- Purpose: pass a small stepper motor's torque to the wheels that feed solder wire.
- Datum: the motor's mounting face, distances along its shaft.
- Shaft: 5 mm diameter, ending at 24 mm, with a 0.5 mm deep flat over its last 15 mm.
- Mating wheel: hardened stainless steel, 24 teeth, module 1, pressure angle 20 degrees. Its teeth lie between 13 and 18 mm, and its axis is 21 mm from the motor's.
- Torque 0.35 N m, peak 0.5 N m, both ways; up to 330 degrees a second.
- It runs dry, near flux fumes. It must come off when the motor is changed.
- 120 a year.

The centre distance fixes the tooth count: 2 x 21 − 24 = 18 teeth at module 1, 20 mm over the tips.

Brass C360 runs dry against hardened steel and cuts cleanly. The blank is turned and its 5 mm bore reamed in one chucking; then it is hobbed on an arbor through that bore, so teeth and bore share an axis.

The teeth are 5 mm wide, like the wheel's. At the peak, 0.5 N m on a 9 mm radius is 56 N. With a form factor of 0.31 the root stress is 56 / (5 x 1 x 0.31) = 36 MPa, low for brass.

A 14 mm hub carries on for 6 mm beyond the teeth. It is smaller than the 15.5 mm root circle, so the hob runs out over it freely. An M3 set screw in the middle of the hub presses on the shaft's flat and lets the pinion come off. The whole part is 11 mm long and ends flush with the shaft.

The model, in build123d:

```python
"""Pinion. z = 0 is its toothed end, 13 mm from the motor's mounting face; z points to the shaft's end. GEAR_H only gives the teeth's width here."""

import math
from functools import cache
from build123d import *

GEAR_M = 1
PINION_TEETH = 18
GEAR_H = (3, 8)
UP = (0, 0, 1)
RIGHT = (1, 0, 0)
AFT = (0, 1, 0)
BELOW = (Align.CENTER, Align.CENTER, Align.MAX)
CUT = Mode.SUBTRACT


def at(x=0, y=0, z=0, up=UP, along=None):
    """A place whose z points along up, and whose x along along."""
    return Plane((x, y, z), along or (AFT if abs(up[0]) > 0.9 else RIGHT), up).location


def span(pair):
    return pair[1] - pair[0]


def drill(places, d, deep):
    with Locations(*places):
        Cylinder(d / 2, deep, align=BELOW, mode=CUT)


def prism(points, plane=Plane.XY):
    """An outline through (x, y) or (x, y, corner radius)."""
    with BuildSketch(plane) as outline:
        turn = sum(a[0] * b[1] - a[1] * b[0] for a, b in zip(points, [*points[1:], points[0]]))
        Polygon(*[p[:2] for p in (points if turn > 0 else points[::-1])], align=None)
        for x, y, r in (p for p in points if len(p) > 2 and p[2]):
            fillet(outline.vertices().sort_by_distance((x, y, 0))[0], r)
    return outline.sketch


def turned(profile, place=Location()):
    """A body of revolution about the place's z, from (radius, z)."""
    revolve(place * prism(profile, Plane.XZ), Axis(place))


PINION = [(2.5, 0), (GEAR_M * (PINION_TEETH + 2) / 2, 0), (GEAR_M * (PINION_TEETH + 2) / 2, span(GEAR_H)), (7, span(GEAR_H)), (7, 11), (2.5, 11)]
BACKLASH = 0.1


def gear_teeth(teeth, turn=0):
    """Cuts involute gaps, 20 degrees, into a blank's gear rim; a tooth lies on +x, turned by turn."""
    pitch = GEAR_M * teeth / 2
    base, root, tip = pitch * math.cos(math.radians(20)), pitch - 1.25 * GEAR_M, pitch + 1.2 * GEAR_M
    involute = lambda r: math.tan(math.acos(base / r)) - math.acos(base / r)
    half_gap = lambda r: (math.pi * GEAR_M / 2 + BACKLASH) / (2 * pitch) - involute(pitch) + involute(max(r, base))
    flank = [(r * math.cos(half_gap(r)), r * math.sin(half_gap(r))) for r in (base + (tip - base) * k / 4 for k in range(5))]
    foot = (root * math.cos(half_gap(base)), root * math.sin(half_gap(base)))
    with BuildSketch(mode=Mode.PRIVATE) as gap:
        with BuildLine():
            for side in (-1, 1):
                Spline(*[(x, side * y) for x, y in flank])
            Polyline(flank[0], foot, (foot[0], -foot[1]), (flank[0][0], -flank[0][1]))
            Line(flank[-1], (flank[-1][0], -flank[-1][1]))
        make_face()
    with BuildSketch() as gaps:
        with PolarLocations(0, teeth, turn + 180 / teeth):
            add(gap.sketch)
    extrude(gaps.sketch, amount=span(GEAR_H), dir=UP, mode=CUT)


@cache
def make_pinion():
    with BuildPart() as pinion:
        turned(PINION)
        gear_teeth(PINION_TEETH)
        drill([at(7, 0, 8, RIGHT)], 3, 7)
    return pinion.part


result = make_pinion()
```
